Upright of a robot's lift column; an arm's carriage runs on it. Datum: lower end's middle, y rearward from the rail plane, z up. Indoor; 30 a year.

- Height 972. Carriage moment 170 N m.
- Rails 20 wide, x ±68, z 131–971, M5 every 60 from z 161; inner flanks located.
- End plates, M8: (±81, 75), (±58, 6.5); below also (±78, 6.5).
- Ball nut: keep x ±44, y < 24 free.
- Bearing block 92 wide on y 28, z 43–66; M8 at x ±37, z 54.5.
- Sill, y 0, below z 127: M5 at x ±58, ±80, z 92.
- Side covers, x ±88: M5 at y 17, 62; z 276, 956.
- Back cover, y 82: M5 at x ±60; z 414, 784.
- Switches, x 88, y 22: M3 at z 225, 865 (±5).
- Cables, M4: x −88, y 34, z 214, 424; y 42, z 514, 534; back x ±27, z 214, 544, 874.

One constant section can give the stiffness, the nut's channel and all mounting faces, so the spine is an extrusion in 6063, sawn to length. Milling it from solid would turn most of a 176 × 85 mm block into chips.

The section is a hollow box folded round a 96 mm wide channel, which leaves 4 mm beside the nut. Walls are 5 mm, but 13 mm behind the rails and the bearing block's screws, where threads carry the load. Solid rear corners take M8 threads from both ends.

An extruded face isn't true enough for rails. The section therefore carries 1 mm of stock on the rail seats, their shoulders and the bearing seat. These and both ends are milled in one clamping, so the rails lie parallel to each other and square to the ends. The shoulders stand 3 mm high against the rails' inner flanks.

The moment pulls on two rear foot screws about 68 mm behind the front row: 170/0.0685/2 = 1240 N each, light for M8.

CAD program (build123d, mm):

```python
"""Spine. Both rails' seats and shoulders, the bearing (thrust) block's seat and the two ends are milled in one clamping.

The part's lower end is z = 0, but its rail plane lies at y = 98: take 98 off y for the brief's datum.
Heights such as RAIL_Z count from the floor, 266 below the lower end.
"""

from dataclasses import dataclass
from types import SimpleNamespace
from build123d import *

X, Y, Z = Vector(1, 0, 0), Vector(0, 1, 0), Vector(0, 0, 1)
SIDES = (1, -1)
PITCH = {3: 0.5, 4: 0.7, 5: 0.8, 6: 1.0, 8: 1.25, 16: 1.5}  # coarse, but for M16
DRILL_POINT = 0.3  # length of a 118 degree point, in diameters


@dataclass(frozen=True)
class Holes:
    """Like holes. Each spot is a mouth, with its z pointing out of the material."""

    spots: list
    d: float
    depth: float
    tap: int = 0
    thread: float = 0
    sink: float = 0
    head: tuple = ()
    reamed: bool = False

    @property
    def seats(self):
        """Where the screws' heads bear."""
        return [spot * Pos(0, 0, -self.head[1]) if self.head else spot for spot in self.spots]


def facing(way, points):
    return [Plane(point, z_dir=way).location for point in points]


def plan(points, z, way=Z):
    return facing(way, [(x, y, z) for x, y in points])


def mirrored(points):
    """Each point, and its twin across x = 0."""
    return [(side * x, *rest) for x, *rest in points for side in SIDES]


def tapped(spots, m, thread):
    return Holes(spots, m - PITCH[m], thread + 3 * PITCH[m], tap=m, thread=thread)


def tapped_through(spots, m, wall):
    return tapped(spots, m, wall + 2.2 * PITCH[m])


def outline(points):
    """A sketch through points (x, y), or (x, y, corner radius)."""
    with BuildSketch() as sketch:
        Polygon(*[tuple(p[:2]) for p in points], align=None)
        for x, y, radius in (p for p in points if len(p) == 3):
            fillet(sketch.vertices().sort_by_distance((x, y, 0))[0], radius)
    return sketch.sketch


def symmetric(points):
    """The whole outline, from its half at +x."""
    return [*points, *[(-x, *rest) for x, *rest in reversed(points)]]


def rounded_plan(half_x, front, back, radius):
    return outline(symmetric([(half_x, front, radius), (half_x, back, radius)]))


def drill(*patterns):
    """Cuts holes in the part that is being built. Threads are plain, at the major diameter."""
    for holes in patterns:
        r = holes.d / 2
        wall = [(r, -holes.depth), (0, -holes.depth - DRILL_POINT * holes.d)]
        if holes.tap:
            wall = [(holes.tap / 2, 0), (holes.tap / 2, -holes.thread), (r, -holes.thread), *wall]
        elif holes.sink:
            wall = [(holes.sink / 2, 0), (r, r - holes.sink / 2), *wall]
        elif holes.head:
            wall = [(holes.head[0] / 2, 0), (holes.head[0] / 2, -holes.head[1]), (r, -holes.head[1]), *wall]
        else:
            wall = [(r, 0), *wall]
        tool = Solid.revolve(Face(Wire.make_polygon([(x, 0, z) for x, z in [(0, 0), *wall]])), 360, Axis.Z)
        with Locations(*holes.spots):
            add(tool, mode=Mode.SUBTRACT)


def block(x, y, z, mode=Mode.ADD):
    """A box between two values of each of x, y and z, in the part that is being built."""
    spans = [sorted(span) for span in (x, y, z)]
    with Locations(tuple(low for low, high in spans)):
        Box(*(high - low for low, high in spans), align=Align.MIN, mode=mode)


CHASSIS_TOP = 250
COLUMN_FRONT = 26
COLUMN_BACK = 204
COLUMN_Y = (COLUMN_FRONT + COLUMN_BACK) / 2
SIDE_SCREW_Z, SIDE_SCREW_PITCH = (542, 1222), 45
BACK_SCREWS = mirrored([(60, 680), (60, 1050)])
MAST_TOP = 1250
LIFT_UP = 56
LIFT_DOWN = 544
COLUMN_FOOT_T = 16
MAST_T = 12
SPINE_Z, SPINE_TOP = CHASSIS_TOP + COLUMN_FOOT_T, MAST_TOP - MAST_T
SPINE_X, SPINE_FACE, SPINE_BACK, SPINE_WALL, SPINE_FLAT = 88, 98, 180, 5, 13
CHANNEL_X, CHANNEL_Y = 48, 126
SPINE_STOCK, SHOULDER_H, SEAT_RUN_OUT = 1, 3, 4  # left on the extrusion for milling; the rails' shoulders; the sill's seat ends so far below the rails, and the bearing's runs on three times as far above its block
SPINE_BOLTS = mirrored([(SPINE_X - 10, SPINE_FACE + SPINE_FLAT / 2), (SPINE_X - 7, SPINE_BACK - 7), (CHANNEL_X + 10, SPINE_FACE + SPINE_FLAT / 2)])
RAIL_X = 68
RAIL_Z = 397
RAIL_L = 840
RAIL_W = 20
RAIL_PITCH = 60
RAIL_SCREW_Z = [RAIL_PITCH / 2 + k * RAIL_PITCH for k in range(RAIL_L // RAIL_PITCH)]
THRUST_Z = 309
THRUST_H = 23
THRUST_SCREW_X = 37
SILL_SCREWS = mirrored([(58, 358), (80, 358)])
FLAG_Z = 1055
FLAG_H = 40
SENSOR_Y = 110
SENSOR_Z = (FLAG_Z - FLAG_H / 2 - LIFT_DOWN, FLAG_Z + FLAG_H / 2 + LIFT_UP)  # a flag on the carriage trips the switches at both ends of its travel
CLIP_REACH = 13
CHAIN_CLIP_Y = 145
CHAIN_CLIP_Z = (480, 690)
TOP_CLIP_X = 40
TOP_CLIP_Z = (480, 810, 1140)
CHAIN_FIXED = (-SPINE_X, 160, 790)
CHAIN_SCREWS = [(-20, side * 10) for side in SIDES]
SHOULDER_X, SPINE_L = RAIL_X - RAIL_W / 2, SPINE_TOP - SPINE_Z
SPINE_SECTION = symmetric([(CHANNEL_X, CHANNEL_Y - SPINE_STOCK), (CHANNEL_X, SPINE_FACE - SHOULDER_H, 1), (SHOULDER_X + SPINE_STOCK, SPINE_FACE - SHOULDER_H),
                           (SHOULDER_X + SPINE_STOCK, SPINE_FACE - SPINE_STOCK), (SPINE_X, SPINE_FACE - SPINE_STOCK, 1), (SPINE_X, SPINE_BACK, 2)])  # as extruded
SILL_SEAT_L, THRUST_SEAT_L = RAIL_Z - SEAT_RUN_OUT - SPINE_Z, THRUST_Z + THRUST_H + 3 * SEAT_RUN_OUT - SPINE_Z
SPINE_VOID = symmetric([(THRUST_SCREW_X - 12, CHANNEL_Y + SPINE_WALL, 3), (THRUST_SCREW_X - 8, CHANNEL_Y + SPINE_FLAT, 3), (CHANNEL_X + SPINE_WALL, CHANNEL_Y + SPINE_FLAT, 8),
                        (CHANNEL_X + SPINE_WALL, SPINE_FACE + SPINE_FLAT, 3), (SPINE_X - SPINE_WALL, SPINE_FACE + SPINE_FLAT, 3),
                        (SPINE_X - SPINE_WALL, SPINE_BACK - 14, 2), (SPINE_X - 14, SPINE_BACK - 14, 5), (SPINE_X - 14, SPINE_BACK - SPINE_WALL, 2)])
SPINE_CLIPS = [*(Plane((-SPINE_X, CHAIN_CLIP_Y, z), x_dir=-Y, z_dir=-X).location for z in CHAIN_CLIP_Z), *(Plane((side * TOP_CLIP_X, SPINE_BACK, z), x_dir=-side * X, z_dir=Y).location for side in SIDES for z in TOP_CLIP_Z)]
SPINE_HOLES = SimpleNamespace(
    foot=tapped(plan(SPINE_BOLTS, 0, -Z), 8, 20),
    top=tapped(plan(SPINE_BOLTS[2:], SPINE_L), 8, 19),
    rails=tapped_through(facing(-Y, mirrored([(RAIL_X, SPINE_FACE, RAIL_Z + z - SPINE_Z) for z in RAIL_SCREW_Z])), 5, SPINE_FLAT),
    sill=tapped_through(facing(-Y, [(x, SPINE_FACE, z - SPINE_Z) for x, z in SILL_SCREWS]), 5, SPINE_FLAT),
    thrust=tapped_through(facing(-Y, mirrored([(THRUST_SCREW_X, CHANNEL_Y, THRUST_Z + THRUST_H / 2 - SPINE_Z)])), 8, SPINE_FLAT),
    sides=tapped_through([spot for side in SIDES for spot in facing(side * X, [(side * SPINE_X, COLUMN_Y + k * SIDE_SCREW_PITCH, z - SPINE_Z) for k in (0, 1) for z in SIDE_SCREW_Z])], 5, 7),
    back=tapped_through(facing(Y, [(x, SPINE_BACK, z - SPINE_Z) for x, z in BACK_SCREWS]), 5, SPINE_WALL),
    sensors=tapped_through(facing(X, [(SPINE_X, SENSOR_Y + 10, z + side * 5 - SPINE_Z) for z in SENSOR_Z for side in SIDES]), 3, SPINE_WALL),
    clips=tapped_through([Pos(0, 0, -SPINE_Z) * clip * Pos(CLIP_REACH, 0) for clip in SPINE_CLIPS], 4, SPINE_WALL),
    chain=tapped_through(facing(-X, [(-SPINE_X, CHAIN_FIXED[1] + y, CHAIN_FIXED[2] + z - SPINE_Z) for y, z in CHAIN_SCREWS]), 4, SPINE_WALL))


def thrust_seat():
    return Plane.XZ.offset(-CHANNEL_Y) * rounded_plan(CHANNEL_X - 1, -20, THRUST_SEAT_L, 10)


with BuildPart() as spine:
    extrude(outline(SPINE_SECTION), amount=SPINE_L, dir=Z)
    extrude(outline(SPINE_VOID), amount=SPINE_L, dir=Z, mode=Mode.SUBTRACT)
    for side in SIDES:
        block((side * SHOULDER_X, side * SPINE_X), (SPINE_FACE - SHOULDER_H, SPINE_FACE), (0, SPINE_L), Mode.SUBTRACT)
    block((-SPINE_X, SPINE_X), (SPINE_FACE - SHOULDER_H, SPINE_FACE), (0, SILL_SEAT_L), Mode.SUBTRACT)
    extrude(thrust_seat(), amount=SPINE_STOCK, dir=-Y, mode=Mode.SUBTRACT)
    drill(*vars(SPINE_HOLES).values())

result = spine.part
```
